We need a straight rod that ties together the frames of a pegged toy robot, and that children can reuse anywhere in a construction kit with 10 mm hole pitch. Measured from the rod's middle, it meets one peg at 10 mm on each side from a centre frame, and one at 50 mm on each side from the side frames. The pegs are 7.1 mm over their crush ribs, with a collar 7.8 mm across and 1.8 mm thick that is shared between the two joined faces. When a child lifts the robot by its middle, up to 6 N hangs on the rod between the side frames. Make 60,000 a year, for indoor use.

The outer pegs are 100 mm apart, so eleven grid cells give a rod of 110 x 10 x 10 mm with a hole in every cell. It is moulded in ABS, which is stiff and lets a peg be pushed in and pulled out by hand.

Each hole has an 8 mm mouth, 1 mm deep, for half the peg's collar. It then narrows to a straight 7.0 mm bore over the middle 5.6 mm, where a peg is 0.1 mm tight. All holes run along the mould's opening direction and the sides are drafted both ways from the middle, so no slides are needed. Three-cornered pockets, 3.5 mm deep from both faces, core out the thick plastic between holes.

With 6 N at mid-span the moment is 6 x 100 / 4 = 150 N mm. The section through a hole has a modulus of about 104 mm³, so the stress is about 1.4 MPa, which is low for ABS.

The part in CadQuery (millimetres):

```python
"""Cross rod."""

from math import radians, tan
import cadquery as cq

GRID = 10
HALF = GRID / 2
DRAFT, FINE_DRAFT = 1, 0.6
BORE = 7
MOUTH, MOUTH_DEEP, MOUTH_DRAFT = 8, 1, 3
LAND_L = 2.8
POCKET, POCKET_DEEP = [(-1.7, 4), (0, 2), (1.7, 4)], 3.5  # the three-cornered pockets between two holes
CROSS_ROD_CELLS = 11


def lean(height, angle=DRAFT):
    """What a drafted wall gives up over this height."""
    return height * tan(radians(angle))


def kit_hole():
    """The kit's through hole about z = 0."""
    r, mouth, flare = BORE / 2, MOUTH / 2, lean(MOUTH_DEEP, MOUTH_DRAFT)
    wall = [
        (mouth + flare, HALF + MOUTH_DEEP),
        (mouth - flare, HALF - MOUTH_DEEP),
        (r + lean(HALF - LAND_L - MOUTH_DEEP), HALF - MOUTH_DEEP),
        (r, LAND_L),
        (r, 0),
    ]
    return (
        cq.Workplane("XZ")
        .polyline([(0, HALF + MOUTH_DEEP), *wall, (0, 0)])
        .close()
        .revolve(360, (0, 0, 0), (0, 1, 0))
        .mirror("XY", union=True)
    )


def kit_pockets():
    """The four pockets between two holes of a rod that runs along x."""
    return (
        cq.Workplane("XY")
        .workplane(offset=HALF)
        .polyline(POCKET)
        .close()
        .extrude(-POCKET_DEEP, taper=FINE_DRAFT)
        .mirror("XY", union=True)
        .mirror("XZ", union=True)
    )


count = CROSS_ROD_CELLS
hole = kit_hole().val()
pockets = kit_pockets().val()

rod = (
    cq.Workplane("XY")
    .rect(count * GRID, GRID)
    .extrude(HALF, both=True, taper=FINE_DRAFT)
    .cut(cq.Workplane("XY").rarray(GRID, GRID, count, 1).eachpoint(lambda loc: hole.moved(loc)))
    .cut(cq.Workplane("XY").rarray(GRID, GRID, count - 1, 1).eachpoint(lambda loc: pockets.moved(loc)))
)

result = rod
```
